This piece shields the 8 mm floor of a waterjet's catcher tank from what is left of the abrasive jet.

- The floor is flat and 4.38 m wide between walls. Two upright jets cross 4.2 m of that, to 2.1 m either side of the middle.
- One of the jets can also lean. From thin work on the slats it then lands up to 140 mm further to the rear and 110 mm further to the right.
- Middle bay: 922 mm long, between two inverted channels. All of it needs cover.
- Rear bay: the 864 mm next to its channel needs cover from upright jets, and 1,004 mm from the leaning one. The last row of feet stands 909 mm from the channel; beyond that there is free floor.
- Slat supports stand on the shield on feet 160 x 4 mm, with up to 5.5 kN on each.
- Always under water, with garnet.
- Two people must be able to lift a piece out through the open top: 60 kg at most.
- 320 pieces a year, plus spares.

The jet will eat whatever lies here, so the shield should be cheap, loose and easy to replace. Bare mild steel plate does that; paint would be gone within hours.

One size covers both bays. At 920 mm it drops into the 922 mm middle bay with a millimetre at each end, and at the rear it covers the 864 mm that upright jets cross and carries the last row of feet. Across the tank the floor is split into four pieces, each 1,065 mm wide. At 6 mm thick a piece weighs 1.065 x 0.92 x 47 = 46 kg, within a two-person lift. Two wider pieces would weigh twice that.

The leaning jet gets past these plates. At the rear it lands up to 1,004 mm from the channel, some 80 mm beyond the plate's end. A longer plate wouldn't drop into the middle bay, so the tank's designer is asked for a loose strip of the same bare steel, 4.2 m x 100 x 6 mm and 20 kg. Laid against the rear ends of the plates, it takes the cover to 920 + 100 = 1,020 mm.

At the right the leaning jet can reach 2,100 + 110 = 2,210 mm from the middle, but the outer piece ends at 2,135 mm. Beyond it the jet would strike bare floor or the wall, and no plate on the floor can guard a wall. The control's designer is therefore asked to keep leaning cuts 150 mm inside the right end of the stroke. The jet then lands at 2,210 - 150 = 2,060 mm at most, 75 mm inside the plate's edge. That costs 150 mm of leaning cuts at this end; upright cuts keep the whole stroke.

Neither the strip nor the limit is in place yet, so the tank still lacks cover for the leaning jet. Until the limit is set, there must be no leaning cuts. Until the strip is laid, they must also stay 150 mm inside the rear end of the stroke, where the jet lands 1,004 - 150 = 854 mm from the channel at most, on the plate.

The feet press on it with 5,500 / 640 = 9 MPa, which is harmless. There are no holes or fixings: its own weight and the supports hold it down. It is a plain laser-cut rectangle, so it can be turned over when one face is worn.

The part in CadQuery (millimetres):

```python
"""Wear plate."""

import cadquery as cq

WEAR_T = 6
WEAR_W = 1065
WEAR_L = (920, 1230)

result = cq.Workplane("XY").box(WEAR_W, WEAR_L[0], WEAR_T, centered=(True, False, False))
```
